Where a robot's right arm leaves the body, a glowing cup fills the round opening between the skin and the arm's fixed foot, a 98 mm tube. Distances run along the tube's axis from its outer end: three M4 threads enter the tube radially, 120° apart with one on top, 39 mm behind that end. The opening has a radius of 81 mm, and the sloping skin crosses it about 5 mm behind the end at the top, about 18 mm behind at the upper back, where it lies deepest, and about 49 mm in front at the bottom. Along the lowest quarter the opening is bordered by a side panel, whose face stands 1.5 mm proud of the skin. A light board, 152 mm outside and 108 mm inside, with three screw holes on a 130 mm circle, must shine through the cup from behind, and a clear cover will be glued into its mouth. It carries no arm load; 20 are wanted yearly.

Light has to pass through the whole cup, and its rim follows a doubly curved skin. Printing in translucent blue resin gives both without a mould.

The cup has an outside radius of 79.5 mm, 1.5 mm inside the opening, and 2.5 mm walls that spread the light. Its rim stands 1.5 mm proud of the skin, and so lies flush with the side panel below. The cup is about 20 mm deep at the top and over 70 mm at the bottom, but only about 7 mm at the upper back.

A collar with a 98.4 mm bore slides over the foot. It is 106.4 mm outside and so passes through the light board. Three 4.5 mm holes take the M4 screws, each with a flat 8 mm seat for its head.

Three bosses hold the board 6 mm behind the floor, which blurs the single lamps. Their 2.4 mm holes suit tapping screws, so no inserts are needed in the brittle resin.

CAD program (FreeCAD, mm):

```python
"""Right socket. z = 0 lies on the tube's axis, 156 mm in front of its outer end; z points outward, y upward."""

import math
import FreeCAD as App
import Part
from FreeCAD import Vector

SHOULDER_X, SHOULDER_Y, SHOULDER_Z, SHOULDER_YAW = 357, -88, 583, 20
CLEARANCE = {2.5: 2.9, 3: 3.4, 4: 4.5, 5: 5.5, 6: 6.6, 8: 9}
TAPPING_PILOT, TAPPING_DEPTH = 2.4, 7.5
LARGE_D = 98  # the arm's joint at the tube; d is the tube's diameter
BELL = [(0, 352, 288), (90, 355, 290), (180, 345, 283), (270, 329, 272), (360, 308, 259), (450, 281, 245), (540, 250, 230), (630, 219, 216),
        (675, 205, 205), (720, 191, 191)]
SOCKET_R = 79.5
SOCKET_WALL = 2.5
SOCKET_FLOOR = -178
SOCKET_COLLAR = 24
SOCKET_SCREW_AT = -195
SOCKET_PROUD = 1.5
LIGHT_RING_CIRCLE = 130
LIGHT_RING_LIFT = 6


def toward(angle, length=1):
    """The point at that angle and distance from the origin."""
    return length * math.cos(math.radians(angle)), length * math.sin(math.radians(angle))


def ring_of(circle, count, first=0):
    return [toward(first + 360 * k / count, circle / 2) for k in range(count)]


def bell(inset=0):
    """The bell's side, without its ends."""
    sections = [Part.Wire([Part.Ellipse(Vector(0, 0, z), a - inset, b - inset).toShape()]) for z, a, b in BELL]
    return Part.makeLoft(sections, False, False, False, 8)


def hoop(*loops):
    """A ring whose section has a corner on each of the closed lines of points."""
    lines = []
    for points in loops:
        curve = Part.BSplineCurve()
        curve.interpolate(Points=points, PeriodicFlag=True, Parameters=[float(k) for k in range(len(points) + 1)])
        lines.append(curve.toShape())
    faces = [Part.makeRuledSurface(a, b) for a, b in zip(lines, lines[1:] + lines[:1])]
    return Part.makeSolid(Part.Shell(faces))


def shoulder_plane(side):
    """On the tube's axis, 156 mm in front of its outer end: z points outward, y upward."""
    out, forward = toward(SHOULDER_YAW)
    origin = Vector(side * SHOULDER_X, SHOULDER_Y, SHOULDER_Z)
    x_dir = Vector(forward, side * out, 0)
    z_dir = Vector(side * out, -forward, 0)
    return origin, x_dir, z_dir.cross(x_dir), z_dir


def socket_edge():
    """For each angle round the axis, how far along it the socket's edge stands out of the bell."""
    origin, x_dir, y_dir, z_dir = shoulder_plane(1)
    outside = max(bell(-SOCKET_PROUD).Faces, key=lambda f: f.Area).Surface
    edge = []
    for angle in range(0, 360, 15):
        x, y = toward(angle, SOCKET_R)
        start = origin + x_dir * x + y_dir * y
        hits = Part.Line(start, start + z_dir).intersectCS(outside)[0]
        edge.append((angle, max((Vector(p.X, p.Y, p.Z) - origin).dot(z_dir) for p in hits)))
    return edge


SOCKET_EDGE = socket_edge()


def on_edge(r, rise=0):
    return [Vector(*toward(angle, r), z + rise) for angle, z in SOCKET_EDGE]


def on_plane(r, z):
    return [Vector(*toward(angle, r), z) for angle, _ in SOCKET_EDGE]


LIGHT_SCREWS = ring_of(LIGHT_RING_CIRCLE, 3, 30)
SOCKET_BACK, SOCKET_SEAT = SOCKET_FLOOR - SOCKET_WALL, 3.5


def screw_hole(angle, d, depth):
    """A hole through the collar toward the axis, from 6 mm outside the tube."""
    start = LARGE_D / 2 + 6 - depth
    return Part.makeCylinder(d / 2, depth, Vector(*toward(angle, start), SOCKET_SCREW_AT), Vector(*toward(angle), 0))


def make_left_socket():
    inner, bore, end = SOCKET_R - SOCKET_WALL, LARGE_D / 2 + 0.2, SOCKET_FLOOR - SOCKET_COLLAR
    cup = hoop(on_edge(SOCKET_R), on_edge(inner), on_plane(inner, SOCKET_FLOOR), on_plane(bore, SOCKET_FLOOR), on_plane(bore, end),
               on_plane(bore + 4, end), on_plane(bore + 4, SOCKET_BACK), on_plane(SOCKET_R, SOCKET_BACK))
    low = SOCKET_BACK - LIGHT_RING_LIFT
    posts = [Part.makeCylinder(3.5, LIGHT_RING_LIFT + 1, Vector(x, y, low)) for x, y in LIGHT_SCREWS]
    holes = [Part.makeCylinder(TAPPING_PILOT / 2, TAPPING_DEPTH, Vector(x, y, low)) for x, y in LIGHT_SCREWS]
    for k in range(3):
        angle = 90 + 120 * k
        holes.append(screw_hole(angle, CLEARANCE[4], 7))
        holes.append(screw_hole(angle, 8, 6 - SOCKET_SEAT))
    part = cup.multiFuse(posts)
    for hole in holes:
        part = part.cut(hole)
    return part


piece = make_left_socket()

result = piece.mirror(Vector(0, 0, 0), Vector(1, 0, 0))
Part.show(result)
```
